Two pillow blocks carry a belt-driving shaft across an arm, and this part gives them a firm seat on the arm's 8 mm steel deck, which is 180 mm wide and lies over two closed tubes. From the crossing of shaft and arm centre lines, the blocks stand 60 mm to each side along the shaft; each foot is 140 x 38 mm and 15 mm thick, held by two M10 x 30 screws 105 mm apart, and the deck has 11 mm holes under all four. A jammed belt pulls 4,200 N level, 155 mm from the centre along the shaft. Yearly need: 360.

The closed tubes under the deck leave no way to hold a nut, so the screws need threads from above. Eight millimetres of deck would be short for M10. A 12 mm S235 plate welded on top gives 1.2 diameters, and the screw tips run 3 mm into the deck's clearance holes.

The belt pulls outside both bearings, so the nearer one takes 4,200 x (155 + 60) / 120 = 7.5 kN sideways. At a friction of 0.15 its two screws must clamp with 25 kN each, which is why full threads matter here.

The pad is laser-cut to 180 x 160 mm: as wide as the deck, and 10 mm longer than the feet at each end. Its four M10 holes, on 120 x 105 mm, are tapped in a jig after welding, so that heat cannot shift them. They are masked for painting.

The part in CadQuery (millimetres):

```python
"""Bearing pad."""

import cadquery as cq

THICK = 12
UCP205_BOLTS = 105
ARM_W = 180
BEARING_PAD_L, PILLOW_X = 160, 60

w = ARM_W
h = BEARING_PAD_L
t = THICK
d = 10

result = (
    cq.Workplane("XY")
    .rect(w, h)
    .extrude(t)
    .faces(">Z")
    .workplane()
    .rarray(2 * PILLOW_X, UCP205_BOLTS, 2, 2)
    .hole(d)
)
```
